Job: a bearing for a steel bar, 100 high and 20 thick, that slides 400 mm sideways in a channel and carries a pump. One liner holds the bar's upper edge, one its lower edge.

From the channel's middle height, the flange's inner face is at 60 mm, with a 1.5 mm shim on it. The room is 35 mm deep, between the channel's back and a steel lip that ends at 30 mm height. The channel is 1,260 long. M6 screws come through the lip at 45 mm height, at 0, ±310 and ±615 from mid-length, and their tips stand 5 mm into the room.

The pump's overhang presses 19 kN on the side of the bar's edge, with 540 mm of bar engaged at full reach. Silty water, little grease, -10 to 40 °C. We use 160 a year.

Wet, gritty and hardly greased: acetal slides on steel without lubricant and takes up little water. The section is constant, so the liner is sawn from extruded guide profile and then drilled.

It is a U, 34.6 deep and 28.5 high. The groove is 20.8 wide, which gives the bar 0.4 mm each side, and 20.4 deep. 19 kN over 540 × 20 mm is 1.8 MPa on average.

Acetal grows far more than steel. At 615 mm from the middle a 30 K change moves it about 1.8 mm. The middle hole is therefore 6.6 mm and fixes the liner, while the four others are 10.5 mm and let it move 2.25 mm either way.

The side walls are 6.9 mm thick. A screw's tip goes about 4.8 mm into the wall, so it pegs the liner and stays 2 mm short of the bar.

CAD program (CadQuery, mm):

```python
"""Channel liner. It is shut in behind the lip, and the tips of the lip's screws peg it.

y = 0 is the screws' height, 45 from the channel's middle height, and +y points to that middle; +x faces the lip, and z = 0 is mid-length."""

import cadquery as cq

CLEAR = {3: 3.4, 4: 4.5, 5: 5.5, 6: 6.6, 8: 9, 10: 11, 12: 13.5, 16: 17.5, 20: 22}  # ISO 273 medium
SIDES = (1, -1)
SHIM_T = 1.5
CHANNEL_HEIGHT = 140
CHANNEL_DEPTH = 70
CHANNEL_WALL = 10
CHANNEL_X = (-500, 760)
CHANNEL_LENGTH = CHANNEL_X[1] - CHANNEL_X[0]
LIP_DEPTH, LIP_HEIGHT, LIP_SCREWS = 25, 30, (-615, -310, 0, 310, 615)
LINER_ROOM = CHANNEL_DEPTH - CHANNEL_WALL - LIP_DEPTH
LINER_DEPTH, LINER_PEGS = LINER_ROOM - 0.4, [10.5 if z else CLEAR[6] for z in LIP_SCREWS]  # fixed in the middle, the liner can grow 2 at each end
SLIDER_HEIGHT = 100
SLIDER_T = 20
SLIDER_PLAY = 0.4

LINER_FLOOR = CHANNEL_HEIGHT / 2 - CHANNEL_WALL - SLIDER_HEIGHT / 2 - SLIDER_PLAY
LINER_SECTION = [(x * s, y) for s in SIDES for x, y in [(LINER_DEPTH / 2, SHIM_T - LIP_HEIGHT / 2), (LINER_DEPTH / 2, LIP_HEIGHT / 2), (SLIDER_T / 2 + SLIDER_PLAY, LIP_HEIGHT / 2),
                                                         (SLIDER_T / 2 + SLIDER_PLAY, LINER_FLOOR - LIP_HEIGHT / 2)][::s]]

liner = cq.Workplane("XY").polyline(LINER_SECTION).close().extrude(CHANNEL_LENGTH / 2, both=True)
for d, z in zip(LINER_PEGS, LIP_SCREWS):
    bore = cq.Workplane("YZ", origin=(LINER_DEPTH / 2, 0, z)).circle(d / 2).extrude(-LINER_DEPTH / 2)
    liner = liner.cut(bore)

result = liner
```
